- It closes the rear right corner of a robot vehicle's body, between a sheet side cover and a sheet end cover.
- Datum: floor z = 0; vehicle centre x = y = 0.
- The side cover ends at x = 404. Its outline is level at z = 410 to y = 238, falls at 45° to y = 268, and drops to z = 347.
- The end cover's edge is at y = 200; its face is at x = 440 and also ends at z = 347.
- The deck's underside is at z = 405.5, out to x = 432.7 and y = 198. The frame's side plate ends at y = 150.
- Two 4.2 mm tapping screws come down through the deck at x = 423, y = 164 and 186, and stand out 8.4 mm below it.
- Knocks from boxes and trolleys; damp, salty air.
- 50 a year.

Fifty a year don't pay for a mould, so the corner is printed in ASA, which is tough and doesn't mind damp.

The body continues the side cover's outline from x = 404.3 to 445. It leaves 0.3 mm to both covers and stands 5 mm proud of the end cover, so it meets a knock first. A sloping facet takes up to 18 mm off its upper outer edge.

A lug 16 mm thick reaches under the deck to y = 156, clear of the side plate. Two 3.3 mm holes, 12 mm deep, let the tapping screws cut their own thread, so no inserts are needed.

Body and lug both start on the flat face toward the side cover. Printed standing on that face, the piece is only 41 mm high, and nothing grows outward on the way up, so it needs no supports.

The part in CadQuery (millimetres):

```python
"""Rear right corner."""

import cadquery as cq

FRAME_X = 430
FRAME_Y = 150
DECK_T = 3.04
DECK_TOP = 408.5
DECK_UNDER = DECK_TOP - DECK_T
SHEET_T = 1.52
SHELL_TOP = DECK_TOP + SHEET_T
SHELL_X = (-410, 404)
REAR_END = 445
SHELL_SHOULDER = 238
SHELL_Y = 268
SHELL_LOW = 347
SHELL_BELT = SHELL_TOP - (SHELL_Y - SHELL_SHOULDER)
CORNER_SCREWS = ((423, 164), (423, 186))
BOX_W = 400

start = SHELL_X[1] + 0.3
inner = BOX_W / 2 + 0.3
bevel = 18

body = (
    cq.Workplane("YZ", origin=(start, 0, 0))
    .polyline([
        (inner, SHELL_TOP),
        (SHELL_SHOULDER, SHELL_TOP),
        (SHELL_Y, SHELL_BELT),
        (SHELL_Y, SHELL_LOW),
        (inner, SHELL_LOW),
    ])
    .close()
    .extrude(REAR_END - start)
)

# The bevel is a flat through three points on the edges at the shoulder's rear end
shoulder = cq.Vector(REAR_END - bevel, SHELL_SHOULDER, SHELL_TOP)
along_top = cq.Vector(REAR_END, BOX_W / 2 + 6, SHELL_TOP) - shoulder
down_slope = cq.Vector(REAR_END, SHELL_SHOULDER + 3, SHELL_TOP - 3) - shoulder
bevel_plane = cq.Plane(origin=shoulder, xDir=along_top, normal=along_top.cross(down_slope))
body = body.cut(cq.Workplane(bevel_plane).rect(200, 200).extrude(20))

# A lug under the deck
lug = (
    cq.Workplane("XY", origin=(start, FRAME_Y + 6, DECK_UNDER))
    .rect(FRAME_X + 2 - start, inner - FRAME_Y - 6, centered=False)
    .extrude(-16)
)

result = (
    body.union(lug)
    .copyWorkplane(cq.Workplane("XY", origin=(0, 0, DECK_UNDER)))
    .pushPoints(CORNER_SCREWS)
    .hole(3.3, 12)
)
```
